Please design the cushion that keeps a battery pack from hitting the walls of its steel box. There are two on each of the four walls, so 4,800 a year.

The gap between pack and wall is 4.75 mm all round. The pack weighs 3 kg and is 73 high. The lowest wall ends 66 above the box's underside, and the pack starts about 8 above it. The end walls are split, and each half offers a flat strip only 46 mm wide.

A knock of 5 g throws the pack sideways with 147 N onto the two cushions of one wall. Even so, one person must be able to pull the pack straight up by a strap, and the cushions must stay behind on the walls.

Two demands pull against each other: catch a knock, yet let the pack slide out. So the pad is large and hardly squeezed.

Foam 5 mm thick in a gap of 4.75 is pressed by 5%, enough to take up the play with little friction. Its face is 40 x 55 mm. Two of them share 147 N over 4,400 mm², which is 33 kPa. A soft closed-cell foam that bears 35 kPa when pressed by 25% gives way by about 24% under that, or 1.2 mm, and 3.8 mm still part the pack from the wall. A soft open-cell foam would go flat, so the order must name the closed-cell kind and its 35 kPa.

The width of 40 fits the 46 mm strip of a split end wall with 3 to spare each side, so one piece serves all four walls. The height of 55 stays below the wall's edge. It is die cut from self-adhesive foam sheet, which holds it to the wall while the pack moves past, and its corners are rounded to 5.

CAD program (OpenSCAD, mm):

```openscad
// Side pad, drawn lying flat: x runs along the wall, y up it, and z = 0 is the adhesive back.
//
// The origin is the middle of that back. On the wall, the pad's lower edge sits 10 above the box's underside.

$fn = 96;

SIDE_PAD_L = 40;
SIDE_PAD_H = 55;
SIDE_PAD_T = 5;
BOX_CORNER = 5;

module rounded_rectangle(l, h, r) {
    offset(r = r)
        square([l - 2 * r, h - 2 * r], center = true);
}

linear_extrude(height = SIDE_PAD_T)
    rounded_rectangle(SIDE_PAD_L, SIDE_PAD_H, BOX_CORNER);
```
